A position switch lies in a groove along an air cylinder, and this housing holds its circuit and clamps it there. The groove is 5 mm wide; from its floor, the side walls rise 4.2 mm and then slope in at 45 degrees to a 3.7 mm neck. Inside go a board of 13.2 x 3 x 0.8 mm with a glass contact and an LED that must be seen from outside, a lead 2.8 mm thick that leaves along the groove, clear resin, and a knurled, threaded sleeve, 3 mm across and 3 mm long, melted in for an M2 screw with a 2.6 mm head that presses on the groove's floor with about 125 N. A soft collar, 2.4 mm long, closes the housing's end round the lead and is held by a tongue 2.2 mm wide with a head 3 mm wide. The switch should be no longer than 34 mm, to slide 20 mm on a 54 mm cylinder; 50,000 a year.

A small, thin-walled insulating shell in this number calls for injection moulding; PA6 takes the clamping load and lets a thin wall glow.

The section follows the groove with play: 4.5 mm wide, with sloping shoulders and a 3.4 mm neck, 4.9 mm high. The screw near one end lifts it until the shoulders bear under the groove's slopes. Its sleeve enters from below, so the load presses it against solid plastic. The sleeve's hole is 2.8 mm wide, so that the knurl melts 0.1 mm into the plastic all round: in a 3 mm hole, as wide as the sleeve itself, it would have nothing to bite, and the sleeve could drop out or turn with the screw. A recess above takes the screw's head.

The rest is a trough open at the underside and at the lead's end, 3.2 mm wide, so that one core forms it and resin can be poured in once the collar closes the end. Its rounded ceiling keeps wall thickness where the section narrows to the neck. Ribs hold the board off the roof, and two jaws 2.4 mm apart bite the 2.8 mm lead and hold the collar's tongue, whose head hooks behind them. Above the LED the 0.8 mm roof is thinned to 0.6 mm. The length is 24.9 mm, or 27.3 mm with the collar.

The model, in CadQuery:

```python
"""Slim switch housing.

X = 0 is the end by the screw. Z = 0 is the underside, which is clamped 0.7 mm above the groove's floor.
GROOVE_FLOOR and GROOVE_SHOULDER are measured from the cylinder's axis.
"""

from math import radians, tan
import cadquery as cq

GROOVE_FLOOR = 19.4
GROOVE_SHOULDER = 23.6
GROOVE_W = 5
WINDOW_L, WINDOW_W, WINDOW_DEPTH = 2.6, 0.9, 0.2
DRAFT = 0.5
SLOPE = tan(radians(DRAFT))
BOARD_W = 3
BOARD_T = 0.8
BOARD_PLAY = 0.2
POTTING_T = 0.9
RIB_T, RIB_GAP = 0.8, 2.4
RIBS_AT = (0.1, 11.2)
LED_AT = 1.6
SLIM_LIFT = 0.7
SLIM_L, SLIM_W, SLIM_NECK, SLIM_H = 24.9, 4.5, 3.4, 4.9
SLIM_FOOT_R, SLIM_EDGE_R = 0.5, 0.2  # a rounder foot would leave the trough a feather edge
SLIM_SHOULDER = GROOVE_SHOULDER - GROOVE_FLOOR - SLIM_LIFT + (GROOVE_W - SLIM_W) / 2
SLIM_WINDOW_X, SLIM_SCREW_X = 8.7, 2.3
SLIM_BOARD_X = SLIM_WINDOW_X - LED_AT
SLIM_TROUGH_X, SLIM_TROUGH_W, SLIM_CEILING, SLIM_VAULT_R = 4.6, BOARD_W + BOARD_PLAY, 4.1, 1.2
JAW_FROM_END = 1.6
SLIM_THREAD = 2
SLEEVE_D = 3
SLEEVE_GRIP = 0.2  # the hole is this much narrower than the sleeve, for the knurl to melt into
SLEEVE_L = 3
SLIM_RECESS_D = 2.8
SLIM_RECESS = 0.9  # the screw's head stays clear of this floor, so that its tip does the clamping
BLOCK_W = 6


def span(x0, x1, width, z=0, y=0):
    """A rectangle from x0 to x1, lying at the height z."""
    return cq.Workplane("XY", origin=((x0 + x1) / 2, y, z)).rect(x1 - x0, width)


def hollow(plan, depth, radius):
    """What a drafted core leaves, standing on plan, with its upper edges and its corners rounded."""
    return plan.extrude(depth, taper=DRAFT).edges("not <Z").fillet(radius)


def rib_pair(x, gap, ceiling, down_to):
    """Two drafted ribs that face each other across a trough, and hang from its ceiling."""
    return (
        cq.Workplane("XY")
        .rarray(RIB_T, (BLOCK_W + gap) / 2, 1, 2)
        .rect(RIB_T, (BLOCK_W - gap) / 2)
        .extrude(ceiling - down_to, taper=DRAFT)
        .rotate((0, 0, 0), (1, 0, 0), 180)
        .translate((x, 0, ceiling))
    )


def slim_section():
    """The slim switch seen end on: its shoulders bear under the lips of the narrow groove."""
    neck = SLIM_SHOULDER + (SLIM_W - SLIM_NECK) / 2
    foot = SLIM_W / 2 + SLIM_SHOULDER * SLOPE
    side = [(foot, 0), (SLIM_W / 2, SLIM_SHOULDER), (SLIM_NECK / 2, neck), (SLIM_NECK / 2, SLIM_H)]
    return (
        cq.Sketch()
        .polygon([*side, *[(-y, z) for y, z in reversed(side)], side[0]])
        .vertices("<Y")
        .fillet(SLIM_FOOT_R)
        .reset()
        .vertices(">Y")
        .fillet(SLIM_EDGE_R)
        .reset()
    )


def slim_trough():
    """Wide enough for the lead's jacket. Resin is poured in ahead of the board, and drives the air out behind it"""
    trough = hollow(span(SLIM_TROUGH_X, SLIM_L + 2 * SLIM_VAULT_R, SLIM_TROUGH_W), SLIM_CEILING, SLIM_VAULT_R)
    # rests for the board, a stop at its tip, and the jaws
    for x in RIBS_AT:
        trough = trough.cut(rib_pair(SLIM_BOARD_X + x, RIB_GAP, SLIM_CEILING, POTTING_T + BOARD_T))
    trough = trough.cut(rib_pair(SLIM_BOARD_X - RIB_T / 2 - BOARD_PLAY / 2, RIB_GAP, SLIM_CEILING, POTTING_T))
    return trough.cut(rib_pair(SLIM_L - JAW_FROM_END, RIB_GAP, SLIM_CEILING, 0))


def slim_bar(length):
    """A length of the slim section, with draft on both ends."""
    lean = SLIM_H * SLOPE
    profile = (
        cq.Workplane("XZ")
        .polyline([(0, 0), (length, 0), (length - lean, SLIM_H), (lean, SLIM_H)])
        .close()
        .extrude(SLIM_W, both=True)
    )
    return cq.Workplane("YZ").placeSketch(slim_section()).extrude(length).intersect(profile)


housing = slim_bar(SLIM_L).cut(slim_trough())

# the sleeve's hole, and the recess in which the screw's head lies
housing = housing.cut(
    cq.Workplane("XY", origin=(SLIM_SCREW_X, 0, 0)).circle((SLEEVE_D - SLEEVE_GRIP) / 2).extrude(SLEEVE_L)
)
housing = (
    housing.copyWorkplane(cq.Workplane("XY", origin=(0, 0, SLIM_H)))
    .pushPoints([(SLIM_SCREW_X, 0)])
    .cboreHole(SLIM_THREAD + 0.2, SLIM_RECESS_D, SLIM_RECESS)
)

# the LED shines through a thinned patch
housing = housing.cut(
    span(SLIM_WINDOW_X - WINDOW_L / 2, SLIM_WINDOW_X + WINDOW_L / 2, WINDOW_W, SLIM_H).extrude(-WINDOW_DEPTH)
)

result = housing
```
